Indoor filming drones touch walls, and this part takes the touch along one whole side of the aircraft.

1. It fits round two upright rings, 68 mm in outside diameter and 11 mm high. From the aircraft's middle their centres lie at (37.5, 37.5) and (37.5, −37.5) mm.
2. The same part, turned half round, must serve the other side. The two must not meet at nose or tail, so stay beyond x = 5 mm.
3. The aircraft goes into a case pocket that ends at x = 87.5 mm.
4. It stands on the same floor as the rings and must not lift them.
5. A wall bump puts about 13 N on each ring. Walls must not be marked.
6. The aircraft weighs 245 g with its pack and action camera, so every gram counts.
7. 4,000 a year, cheap enough to replace often.

A soft, light part with one constant section can be cut from sheet, so this is EVA foam cut on a steel-rule die. Sheet 11 mm thick matches the ring height and needs no second cut.

The outline is a figure 3. Its inner edge follows both rings at 34 mm radius, which gives the glue a long seat. The foam is 7.2 mm wide round the rings and reaches x = 78.7 mm, inside the pocket.

Between the rings a rounded tongue runs in to about x = 40 mm. It fills the outer part of the gap and places the part lengthwise. Outside, the dip between the two curves is rounded so that no sharp notch starts a tear.

The ends are rounded and stop about 7 mm from the centreline, which leaves some 14 mm open at nose and tail. The shape is symmetrical front to back, so one die cuts both sides.

The model, in CadQuery:

```python
"""Bumper. EVA foam, a figure 3 round the two guards of one side."""

import math
import cadquery as cq

ARM = 37.5                      # motor axes from the middle, both ways
RING_R = 34
RING_H = 11
FOAM_W, FOAM_END, FOAM_TONGUE, FOAM_WAIST, FOAM_TIP = 7.2, 37, 44.5, 7, 5.5


def polar(r, angle):
    return r * math.cos(math.radians(angle)), r * math.sin(math.radians(angle))


outer, axis = RING_R + FOAM_W, cq.Vector(ARM, ARM)
tongue, waist = cq.Vector(FOAM_TONGUE, 0), cq.Vector(ARM + math.sqrt((outer + FOAM_WAIST) ** 2 - ARM ** 2), 0)
tip = axis + cq.Vector(polar(outer - FOAM_TIP, 180 - FOAM_END - math.degrees(math.asin(FOAM_TIP / (outer - FOAM_TIP)))))
end = cq.Vector(polar(1, 180 - FOAM_END))


def on(radius, toward):
    return axis + (toward - axis).normalized() * radius


cut = axis + end * RING_R

bumper = (
    cq.Workplane("XY")
    .moveTo(waist.x - FOAM_WAIST, 0)
    .radiusArc(on(outer, waist), FOAM_WAIST)                                        # notch
    .threePointArc(axis + cq.Vector(polar(outer, 45)), on(outer, tip))              # rim
    .tangentArcPoint(axis + end * end.dot(tip - axis), relative=False)              # nose
    .lineTo(cut.x, cut.y)
    .threePointArc(axis + cq.Vector(RING_R, 0), on(RING_R, tongue))                 # seat
    .tangentArcPoint(cq.Vector(tongue.x - ((tongue - axis).Length - RING_R), 0), relative=False)
    .close()
    .extrude(RING_H)
    .mirror("XZ", union=True)
)

result = bumper
```
